Body of a light robot joint. Datum: where the joint axis (z, toward the lid) meets the side axis (x).

- Seal Ø69, z -39 to -36; mouth at -40.
- Gear unit Ø62.98, seated at -7, with twelve M3 on Ø56, first at 15°; its Ø50 ring reaches -4.5, against an O-ring 37 x 1.
- Bearing Ø27, z -2 to 2.
- Stator Ø50, z 7 to 15, cooled by the body.
- Plate Ø65.9 at 11.5, three M3 on Ø58 from 0°.
- Side neighbour at x = 50: Ø72, pilot Ø54.9 x 3. On Ø64, from y toward z: ten M3 from 0°, 3 mm dowel at 54°, 4 mm pins at 18°, 162°, 198°, 342°, their holes drilled and reamed through neighbour and body together.
- Lid on a 19° slope through z = 23: radius 36.5, flat end x = 44, M2.5 at (38, ±30).
- Board at 32.5, ears 5 wide to (31, 24) and (29, -29).
- Leads pass from side to board.
- Zero marks: at the mouth toward -y, on the side port toward +y.
- Load: 157 N m tilt, or twist about x.
- 900 yearly.

One body has to hold bearing, gear and motor in line, carry away the motor's heat and turn the load through a right angle. A356 cast in a metal die does this at 900 a year. A sand core forms the hollow behind the side port, the bay for the board and the two steps under its ears, with 1 mm beside them and 1.5 mm below.

The fits are then bored from both ends. The wall round the gear is 5 mm, from Ø63 to Ø73, but only 3.5 mm where the side port's hollow lies behind it. 157 N m of tilt puts about 9 MPa on the full ring, and would put about 14 MPa on one of 3.5 mm all round, which the casting bears too. The stator is seated over 4.5 mm of its length, so its heat goes straight into the casting.

Twist about the side axis goes into the four pins: 157 / (4 x 0.032) = 1.2 kN each. Their holes are 7.5 mm deep, which gives 41 MPa on the casting. The gear's screws and the plate's enter the same ring of metal from opposite ends, at different angles.

A 5 mm radius blends the port into the barrel.

The part in build123d (millimetres):

```python
"""Small housing."""

import math
from dataclasses import dataclass
from functools import cache
from build123d import *

FIT = 0.02  # added to the radius of the stator's bonded seat
GEAR_FIT = 0.01  # added to the radius of the ball bearing's seat
LEAD = 0.5  # lead-in chamfer
SPIGOT = 3  # length of the pilots in the side ports
PITCH = {2: 0.4, 2.5: 0.45, 3: 0.5, 4: 0.7, 5: 0.8, 6: 1, 20: 1.5}
FLANGE = 8  # from a housing's output end to the face of its output flange
SEAL = 3
TUBE_WALL = 0.85
TUBE_GLUE = 0.025
HOUSING_DRAFT = 1
LAMP_EAR, EAR_BESIDE, EAR_UNDER = 5, 1, 1.5  # width of the ears that hold the small board's lamps under their pipes, and their room in the housing
MARK, MARK_PITCH = (8, 0.8, 0.3), 2.5  # three zero ticks on each side of a turning seam: length, width, depth
LINING = 0.5
ENCODER_T, ENCODER_HUB = 1.5, 3.2
HEAVY_PLUG = (18, 13, 7)
LIGHT_PLUG = (14, 6.8, 4.2)
TIE_T = 1
ANCHOR_H = 1.5
ANCHOR_T = 0.4


class Large:
    """Axes 1 to 3. Origin where the axis meets that of the side port; +z to the cap, +x to the port."""

    name = "Large"
    r, end, port, port_r, blend = 58, -58, 67, 57, 8
    seam, seam_angle = 48, 20  # the slanted face under the cap
    top, cap_wall, cap_edge, cap_flat, cap_bevel = 74, 2.5, 3, 35, 38
    pipes = [(30, 24), (35, 24), (34, -31)]
    button, button_recess = (41, -25), 11
    screw, port_circle, port_screws, port_dowel = 4, 50.5, 12, 15
    flange_r, rim_circle, rim_screws = 56, 52, 12
    # All that follows lies inside
    port_bore, gear_room, sleeve, cap_room = 44, 51, 55, 54
    cap_corner, bevel_corner, boss_root = 1.5, 3, 1.25  # radii inside the cap
    dowel, dowel_in, dowel_out = 4, 4.5, 3.5
    hub_r, radial_angles, radial_length = 40, [a + side for a in range(15, 360, 30) if a % 180 != 15 for side in (-5, 5)], 16
    # Crossed roller bearing and strain wave set, size 25
    gear_size, roller_r, roller, bearing_r, bearing_bore, bearing_w, pilot_r = 25, 29, 5, 42.5, 10, 17, 14
    out_screw, out_circle, out_screws, out_length = 5, 21, 8, 10
    pitch_r, cup, boss_r, boss_t, boss_circle, boss_screw, boss_screws, boss_length = 31.75, 22, 20, 5, 15, 6, 8, 12
    spline_r, spline_w, spline_seat, spline_circle, spline_screws = 42.5, 10, 4, 37.5, 12
    gear_circle, gear_screws, gear_length, gear_sink, gear_turn, unit_length, spline_gap = spline_circle, spline_screws, 50, 7, 0, 40, 0
    case_r, case_lip, o_ring, cord, seal, seal_land = 46.5, 3, 66, 1.5, (47, 52), 49.5
    wave_screw, wave_circle, wave_screws, wave_length, wave_web = 2.5, 12.6, 4, 10, 6
    # Motor, shaft and its bearings
    web_top, stator_r, stack, winding, rim, gap_r, magnet_bore, overhang = 2, 42.5, 13, 5.5, 2.2, 31.5, 25.5, 2
    journal, ball_inner, ball_outer, ball_w, lip = 15, 17, 21, 7, 19
    shaft_bore, bush_seat, neck, flat, tube_d = 10.25, 10.7, 12.5, 11.8, 19
    seat, rear_bearing, preload, plate_top, plate_circle, plate_turn, plate_length = 28, 26, 1, 35.5, 48.5, 40, 10
    # Brake, encoders and board
    brake_t, brake_root, brake_tip, clip_t, clip_groove, clip_lug = 1.52, 23, 27, 1.2, 11.95, 4.4
    clutch, clutch_t, clutch_turns, clutch_r, thrust_t, clutch_floor = 4, 0.5, 4, 18, 0.91, 2
    solenoid, solenoid_at, solenoid_screw, bolt, stroke = (20, 12, 10), 29, 3, (4, 6), 4
    output_ring, output_track, motor_ring = 22.2, 18.4, (24, 28)
    pillar, pillar_screw, pillar_flats, upper_pillar = 15, 3, 5.5, 8
    pillars = [(23, 42), (-37, 30), (-37, -30), (23, -42)]
    board_r, board_flat, board_hole = 52, 38, 12
    port_tie, motor_plug, brake_plug, release_plug = (40.5, 0, 60), (-6, -43, 180), (-38, 14, 60), (31, 11, 270)  # x, y, and the way its wires leave
    axis_angle, tie_at, plug_room, arch = 90, 20, 9, 9  # plug_room: free behind a power plug, to mate it
    harness_plug, wire, lane, lead_r, lead, pipe_length = HEAVY_PLUG, 2.7, 2.8, 38.5, 2, 20
    rated, peak = 105, 157  # 1.4 N m x 100 x 0.75 and the drive's limit of 20 A; the gear bears 140 on average and 204 repeatedly


class Small:
    """Axes 4 to 6, in the same frame. Above the port's axis the housing is D-shaped."""

    name = "Small"
    r, end, port, port_r, blend, flat_end = 36.5, -40, 50, 36, 5, 44
    seam, seam_angle = 23, 19
    top, cap_wall, cap_edge = 43, 2, 2
    pipes = [(27, 24), (31, 24), (29, -29)]
    button, button_recess, dimple, screw_pad = (35, -18), 8, (-17, 0), 12
    corner_screws, corner_pad = [(38, 30), (38, -30)], 10.5
    screw, port_circle, port_screws, port_dowel = 3, 32, 10, 54
    flange_r, rim_circle, rim_screws = 35, 32, 12
    # All that follows lies inside
    port_bore, gear_room, sleeve, cap_room, bay = 27.5, 31.5, 35, 33, (40, 44)
    cap_corner, boss_root = 1, 0.8
    dowel, dowel_in, dowel_out = 3, 3.5, 2.5
    hub_r, radial_angles, radial_length = 25, [a for a in range(18, 360, 36) if a % 180 != 54], 10
    # Strain wave set, size 14. Its crossed roller bearing fills the housing: at the forearm's root it takes the elbow's torque as a
    # tilting moment, 145 N m at the peak against a static rating of 10 kN x 22 mm = 220
    gear_size, roller_r, roller, bearing_r, bearing_bore, bearing_w, pilot_r = 14, 22, 4, gear_room, 5.8, 10, 8
    out_screw, out_circle, out_screws, out_length = 3, 12, 8, 10
    pitch_r, cup, boss_r, boss_t, boss_circle, boss_screw, boss_screws, boss_length = 17.8, 18.5, 11.5, 3, 8.5, 3, 8, 8
    spline_r, spline_w, spline_seat, spline_circle, spline_screws = 25, 6, 2.5, 22, 6
    gear_circle, gear_screws, gear_length, gear_sink, gear_turn, unit_length, spline_gap = 28, 12, 35, 3.2, 15, 12, 0.1
    case_r, o_ring, cord, seal, seal_land = 31.45, 37, 1, (31.75, 34.5), 34.2
    wave_screw, wave_circle, wave_screws, wave_length, wave_web = 2, 8, 4, 8, 4
    # Motor, shaft and its bearings
    web_top, stator_r, stack, winding, rim, gap_r, magnet_bore, overhang = 2, 25, 8, 4, 1.6, 17.5, 13, 1
    journal, ball_inner, ball_outer, ball_w, lip = 10, 11.3, 13.5, 4, 12.2
    shaft_bore, bush_seat, neck, flat, tube_d = 6, 6.4, 8, 7.5, 11
    seat, rear_bearing, preload, plate_top, plate_circle, plate_turn, plate_length = 11.5, 16.7, 0.8, 22.5, 29, 0, 12
    # Brake, encoders and board
    brake_t, brake_root, brake_tip, clip_t, clip_groove, clip_lug = 1.21, 15.5, 18.5, 1, 7.6, 3.7
    clutch, clutch_t, clutch_turns, clutch_r, thrust_t, clutch_floor = 1.2, 0.2, 3, 11.3, 0.61, 1.5
    solenoid, solenoid_at, solenoid_screw, bolt, stroke = (12, 10, 7), 20, 2, (3, 5), 3
    output_ring, output_track, motor_ring = 14.5, 11.2, (16, 19)
    pillar, pillar_screw, pillar_flats = 10, 2.5, 5
    pillars = [(-29.5, 0), (14.5, 25), (14.5, -25)]
    board_r, board_flat, board_hole = 32.5, 27, 8
    port_tie, motor_plug, brake_plug, release_plug, tool_plug = (31, 0, 0), (-5, -25.5, 180), (-22, 13, 60), (25, -10, 0), (26, 13.2, 0)
    axis_angle, tie_at, plug_room, arch = 120, 10, 6, 3.7
    harness_plug, wire, lane, lead_r, lead, pipe_length = LIGHT_PLUG, 1.7, 2, 25, 1.4, 6
    rated, peak = 11, 28  # the gear's largest average and repeated peak; the motor gives 0.25 N m x 100 x 0.75


for s in (Large, Small):  # levels along the axis
    s.face = s.end - FLANGE
    s.bearing_low = s.end + 1
    s.cup_low = s.bearing_low + s.bearing_w
    s.spline_low = s.cup_low + s.cup
    s.web_low = s.spline_low + s.spline_w
    s.floor = s.web_low - s.spline_seat
    s.shaft_low = s.spline_low + s.wave_web
    s.front_bearing = s.web_top - s.ball_w
    s.stack_low = s.web_top + 1 + s.winding
    s.magnet_low, s.magnet_high = s.stack_low - s.overhang, s.stack_low + s.stack + s.overhang
    s.winding_top = s.stack_low + s.stack + s.winding
    s.winding_r = (s.stator_r - s.rim + s.gap_r + 1.3) / 2
    s.neck_low = s.rear_bearing + s.ball_w + 0.8
    s.thrust_low = s.neck_low + s.clutch
    s.brake_low = s.thrust_low + s.thrust_t + LINING
    s.clutch_top = s.brake_low + s.brake_t + LINING
    s.clip_low = s.clutch_top + s.clutch_floor
    s.hub_step = s.clip_low + s.clutch_floor
    s.board_low = s.plate_top + s.pillar
    s.encoder_top = s.board_low - 1.4
    s.shaft_high = s.encoder_top - ENCODER_T - 0.3
    s.tube_low, s.tube_high = s.face + 1, s.encoder_top + ENCODER_HUB
    s.tube_bore, s.tube_seat = s.tube_d - 2 * TUBE_WALL, s.tube_d + 2 * TUBE_GLUE
    s.hub_dowels, s.ledge_bore, s.ledge = s.hub_r - 6, s.hub_r - 11, s.dowel_out + 2
    s.slot_w, s.slot_depth = s.dowel + 2 * FIT, s.dowel_out + 0.3
    s.ear = s.solenoid[1] / 2 + s.solenoid_screw + 0.5
    s.bundle, s.tie_high = 3 * s.lane, ANCHOR_H + s.lane / 2
    s.bridge = s.bundle + 2 * (TIE_T + 2 * ANCHOR_T)
SHEAR_PIN = 4
SHEAR_IN = 7.5
SHEAR_ANGLES = (18, 162, 198, 342)
UP = (Align.CENTER, Align.CENTER, Align.MIN)
DOWN = (Align.CENTER, Align.CENTER, Align.MAX)
FLIP = Rot(X=180)


def tan(angle):
    return math.tan(math.radians(angle))


def polar(r, angle):
    return r * math.cos(math.radians(angle)), r * math.sin(math.radians(angle))


def chamfered(corners):
    """The points of an outline; a corner (r, z, c) is broken by a chamfer c."""
    points = []
    for before, corner, after in zip(corners[-1:] + corners[:-1], corners, corners[1:] + corners[:1]):
        if len(corner) == 2:
            points.append(corner)
            continue
        for other in (before, after):
            share = corner[2] / math.dist(corner[:2], other[:2])
            points.append((corner[0] + (other[0] - corner[0]) * share, corner[1] + (other[1] - corner[1]) * share))
    return points


def half_section(corners):
    """The sketch that a round piece is revolved from."""
    with BuildSketch(Plane.XZ) as section:
        with BuildLine():
            Polyline(*chamfered(corners), close=True)
        make_face()
    return section.sketch


@dataclass
class Holes:
    """Like holes. Each place lies in a mouth, with its z out of the metal."""

    name: str
    places: list
    d: float
    depth: float
    kind: str = "drill"  # or "tap", "ream"
    through: bool = False
    sink: tuple = None  # counterbore: diameter, depth
    flute: float = 0  # how far the counterbore runs on above the mouth
    cone: float = 0  # diameter of a countersink of 90 degrees

    @property
    def pilot(self):
        return {"drill": self.d, "tap": self.d - PITCH.get(self.d, 0), "ream": round(self.d - 0.2, 1)}[self.kind]

    @property
    def pilot_depth(self):
        return self.depth if self.through else self.depth + {"drill": 0, "tap": 2 * PITCH.get(self.d, 0), "ream": 0.6}[self.kind]

    @property
    def seats(self):
        """Where the screws' heads bear."""
        return [place * Pos(Z=-self.sink[1] if self.sink else 0) for place in self.places]


def around(r, z, count, start=0, down=False):
    return [Pos(*polar(r, start + 360 * k / count), z) * (FLIP if down else Pos()) for k in range(count)]


def radial(r, z, angles):
    return [Rot(Z=angle) * Pos(r, 0, z) * Rot(Y=90) for angle in angles]


def named(*patterns):
    return {holes.name: holes for holes in patterns}


def drill(patterns):
    """Cuts hole patterns into the piece that is being built."""
    for holes in patterns.values():
        with Locations(*holes.places):
            Cylinder(holes.d / 2, holes.depth, align=DOWN, mode=Mode.SUBTRACT)
            if holes.pilot_depth > holes.depth:
                Cylinder(holes.pilot / 2, holes.pilot_depth, align=DOWN, mode=Mode.SUBTRACT)
        if holes.sink:
            with Locations(*holes.seats):
                Cylinder(holes.sink[0] / 2, holes.sink[1] + holes.flute, align=UP, mode=Mode.SUBTRACT)
        if holes.cone:
            with Locations(*holes.places):
                Cone(holes.d / 2, holes.cone / 2, (holes.cone - holes.d) / 2, align=DOWN, mode=Mode.SUBTRACT)


def drill_points(holes):
    """The cones that a jig's drill leaves under reamed blind holes."""
    with Locations(*holes.places), Locations((0, 0, -holes.pilot_depth)):
        Cone(0, holes.pilot / 2, 0.3 * holes.pilot, align=DOWN, mode=Mode.SUBTRACT)


def zero_ticks():
    with BuildSketch() as ticks:
        with GridLocations(0, MARK_PITCH, 1, 3):
            SlotOverall(2 * MARK[0], MARK[1])
    return ticks.sketch


def engrave(marks):
    """Cuts zero ticks into the piece that is being built. Each mark lies on a seam, with its x across it."""
    for mark in marks:
        extrude(mark * zero_ticks(), amount=MARK[2], both=True, mode=Mode.SUBTRACT)


def port_face(s):
    return Plane.YZ.offset(s.port).location


def seam_plane(s):
    across, up = polar(1, s.seam_angle)
    return Plane((0, 0, s.seam), x_dir=(across, 0, up), z_dir=(-up, 0, across))


def seam_height(s, x):
    return s.seam + x * tan(s.seam_angle)


@cache
def housing_skin(s, stock=0):
    """The tee from outside; stock moves its three machined faces outward."""
    with BuildPart() as skin:
        Cylinder(s.r, 4 * s.r, rotation=(0, 0, 180))
        with BuildSketch(Plane.YZ):
            with Locations(Rot(Z=90)):
                Circle(s.port_r)
            if s is Small:
                Rectangle(2 * s.port_r, 2 * s.r, align=(Align.CENTER, Align.MIN))
        extrude(amount=2 * s.r)
        middles = [(edge, edge @ 0.4) for edge in skin.edges()]
        fillet([edge for edge, p in middles if abs(math.hypot(p.X, p.Y) - s.r) < 0.01 and p.X > 1 and abs(p.Z) < 2 * s.r - 1], s.blend)
        if s is Small:  # the last of the port is round
            with BuildPart(mode=Mode.SUBTRACT):
                lean = s.r * tan(HOUSING_DRAFT)
                with BuildSketch():
                    Polygon((s.flat_end + lean, 0), (s.flat_end - lean, -2 * s.r), (3 * s.r, -2 * s.r), (3 * s.r, 2 * s.r), (s.flat_end - lean, 2 * s.r), align=None)
                extrude(amount=3 * s.r)
                with BuildSketch(Plane.YZ):
                    with Locations(Rot(Z=90)):
                        Circle(s.port_r)
                extrude(amount=3 * s.r, mode=Mode.SUBTRACT)
        split(bisect_by=Plane.XY.offset(s.end - stock), keep=Keep.TOP)
        split(bisect_by=Plane.YZ.offset(s.port + stock), keep=Keep.BOTTOM)
        split(bisect_by=seam_plane(s).offset(stock), keep=Keep.BOTTOM)
    return skin.part


def housing_bore(s):
    """Seal seat, gear room, spline seat, O-ring step, bearing seat, stator seat and the register of the brake plate"""
    step_r, step_z, winding_room = s.o_ring / 2 + s.cord, s.web_low + 0.8 * s.cord, s.stator_r - s.rim + 0.7
    seal, ball, stator = s.bearing_low + SEAL, s.ball_outer + GEAR_FIT, s.stator_r + FIT
    return [(0, s.end), (s.seal[1] + 0.3, s.end), (s.seal[1], s.end + 0.3), (s.seal[1], seal), (s.gear_room, seal, 0.3), (s.gear_room, s.floor), (s.spline_r, s.floor, LEAD),
            (s.spline_r, s.web_low + s.spline_gap), (step_r, s.web_low + s.spline_gap), (step_r, step_z), (s.lip, step_z), (s.lip, s.front_bearing), (ball, s.front_bearing), (ball, s.web_top, 0.3), (winding_room, s.web_top),
            (winding_room, s.stack_low), (stator, s.stack_low), (stator, s.seat, LEAD), (s.cap_room, s.seat), (s.cap_room, s.top), (0, s.top)]


@cache
def port_room(s, stock=0):
    """The cored hollow behind the side port, through which the harness reaches the board"""
    with BuildPart() as room:
        with BuildSketch(Plane.YZ.offset(s.port + stock)):
            Circle(s.port_bore - 1.5)
        extrude(amount=0.6 * s.sleeve - s.port - stock)
        Cylinder(s.sleeve, 4 * s.r, rotation=(0, 0, 180), mode=Mode.SUBTRACT)
        if s is Large:  # window above the brake plate
            with BuildSketch(Plane.YZ.offset(s.port)):
                Circle(s.port_bore - 1.5)
                split(bisect_by=Plane.XZ.offset(-s.seat - 2), keep=Keep.BOTTOM)
            extrude(amount=0.6 * s.sleeve - s.port)
        else:  # bay in the D
            with BuildSketch(Plane.XY.offset(s.seat + 3)):
                RectangleRounded(*s.bay, 5, align=(Align.MIN, Align.CENTER))
            extrude(amount=s.top + stock)
            floor, reach = s.board_low - EAR_UNDER, LAMP_EAR / 2 + EAR_BESIDE
            with BuildSketch(Plane.XY.offset(floor)):  # a step on each side of it for the board's ears
                for x, y in s.pipes:
                    with Locations((x / 2, y / 2)):
                        RectangleRounded(x + 2 * reach, abs(y) + 2 * reach, reach)
            extrude(amount=s.top + stock - floor)
    return room.part


def gear_places(s, z, down=False):
    """The screws of the output bearing; the small ones pass between those of the brake plate."""
    return around(s.gear_circle, z, s.gear_screws, s.gear_turn, down)


def shear_places():
    return [Pos(*polar(Small.port_circle, angle)) for angle in SHEAR_ANGLES]


def housing_holes(s):
    port = port_face(s)
    holes = named(
        Holes("plate", around(s.plate_circle, s.seat, 3, s.plate_turn), s.screw, 2 * s.screw + 0.5, "tap"),
        Holes("port", [port * p for p in around(s.port_circle, 0, s.port_screws)], s.screw, s.screw + 4.2, "tap"),
        Holes("port dowel", [port * p for p in around(s.port_circle, 0, 1, s.port_dowel)], s.dowel, s.dowel_in, "ream"))
    if s is Large:
        holes |= named(Holes("gear", gear_places(s, s.web_low, down=True), s.screw, s.web_top - s.web_low, "tap", through=True))
    else:
        holes |= named(
            Holes("gear", gear_places(s, s.floor, down=True), s.screw, 8, "tap"),
            Holes("shear pins", [port * p for p in shear_places()], SHEAR_PIN, SHEAR_IN, "ream"),
            Holes("cap", [Pos(x, y, seam_height(s, x) + 0.5) for x, y in s.corner_screws], s.pillar_screw, 8, "tap"))
    return holes


def housing_marks(s):
    """At the output end, and on the port for a joint that is coupled to it. All housings of a size get all of them"""
    side = -1 if s is Large else 1
    return [*radial(s.r, s.end, [90, 270] if s is Large else [270]), Plane((s.port, side * s.port_r, 0), x_dir=(1, 0, 0), z_dir=(0, side, 0)).location]


s = Small

with BuildPart() as housing:
    add(housing_skin(s))
    revolve(half_section(housing_bore(s)).rotate(Axis.Z, 180), Axis.Z, mode=Mode.SUBTRACT)
    add(port_room(s), mode=Mode.SUBTRACT)
    with Locations(port_face(s)):
        Cylinder(s.port_bore, SPIGOT + 1, align=DOWN, mode=Mode.SUBTRACT)
        Cone(s.port_bore, s.port_bore + LEAD, LEAD, align=DOWN, mode=Mode.SUBTRACT)
    drill(housing_holes(s))
    if s is Small:
        pins = housing_holes(s)["shear pins"]
        with Locations(*pins.places):  # the jig's reamer runs down to the drill's cone
            Cylinder(pins.d / 2, pins.pilot_depth, align=DOWN, mode=Mode.SUBTRACT)
        drill_points(pins)
    engrave(housing_marks(s))

result = housing.part
```
